A standby generator carries its diesel in a tank that lies inside a dry leak basin. One deck shuts both.

- Sizes in mm, from the inside of the basin's front end plate and the centreline. The basin's side walls stand 912 apart; its rear bulkhead runs from 2,107 to 2,111.
- Fuel tank: 860 wide, end plates' inner faces at 38 and 1,974.
- Three surge baffles have flat top flanges, centred at 542.5, 1,022.5 and 1,502.5. Nobody can reach them once the deck is on.
- Openings into the tank (x, y): filler 1,196, -370 and vent 1,596, -380, bore 52.5; emergency vent 426, -200, bore 77.9; gauge 1,346, -370, thread 48.3; 12 mm fuel pipes 966 and 1,046, -330.
- Into the basin: emergency vent 2,051, 370, bore 77.9; leak switch 2,051, -370, thread 48.3.
- Overfilling can raise diesel (840 kg/m³) 260 above the deck.
- Fuel-tight, outdoors, 500 a year.

The deck has to close two rooms, carry eight ports and hold down against an overfilled tank. I cut it from flat S235 plate, 4 thick, and weld it in. A laser cuts all the openings in one setting, with no tool to pay for at 500 a year.

- **Outline, 2,121 x 910:** it runs 10 past the bulkhead, which leaves a ledge for a fillet weld. Between side walls 912 apart, a deck of 912 would have no play and could jam on its way down. At 910 it drops in, and the welds along the walls bridge the gap of 1 a side.
- **Fifteen slots, 40 x 12:** five lie over each baffle's flange. The flanges are shut in, so they are welded from above through these slots.
- **Strength:** 260 of diesel gives 2.1 kPa. The longest free span is 505, from the front end plate to the first slots: 0.0021 x 505² / (2 x 4²) = 17 MPa.
- **Ports:** the filler and vent holes match their pipes' bores. The gauge and switch holes are 49.3, which clears the 48.3 thread. The fuel pipes pass through 22.

CAD program (CadQuery, mm):

```python
"""Tank top."""

import cadquery as cq


def spaced(middle, pitch, count):
    return [middle + (k - (count - 1) / 2) * pitch for k in range(count)]


TANK_T = 4
WEB_Y = 460
BASIN_HALF = WEB_Y - TANK_T
BASIN_END, BASIN_LAP = 2115, 10  # the cable well lies beyond the bulkhead
DECK_L = BASIN_END + BASIN_LAP - TANK_T
DECK_PLAY = 1  # a side, to drop in between the walls; the welds bridge it
INNER_X = 1010
BAFFLE_PITCH = 480
BAFFLE_T = 3
BAFFLE_X = spaced(INNER_X - BAFFLE_T / 2, BAFFLE_PITCH, 3)
STAY_SLOT, STAY_IN, STAY_Y = (40, 12), 18, spaced(0, 140, 5)  # slot welds tie the top to the baffles' flanges
NPT_1_5 = (48.3, 2.21)
FILL_AT = (1200, -370)
FILL_BORE = 52.5
RELIEF_AT = [(430, -200), (2055, 370)]
RELIEF_BORE = 77.9
GAUGE_AT, LEAK_AT, VENT_AT = (1350, -370), (2055, -370), (1600, -380)
FUEL_AT = [(1050, -330), (970, -330)]  # supply, return
DIP_D = 12

ports = [([FILL_AT, VENT_AT], FILL_BORE), (RELIEF_AT, RELIEF_BORE), ([GAUGE_AT, LEAK_AT], NPT_1_5[0] + 1), (FUEL_AT, DIP_D + 10)]

top = cq.Workplane("XY").box(DECK_L, 2 * (BASIN_HALF - DECK_PLAY), TANK_T, centered=(False, True, False))
for spots, d in ports:
    top = (
        top.faces(">Z")
        .workplane(origin=(0, 0, 0))
        .pushPoints([(x - TANK_T, y) for x, y in spots])
        .hole(d)
    )

result = (
    top.faces(">Z")
    .workplane(origin=(0, 0, 0))
    .pushPoints([(x + STAY_IN - TANK_T, y) for x in BAFFLE_X for y in STAY_Y])
    .slot2D(*STAY_SLOT, angle=90)
    .cutThruAll()
)
```
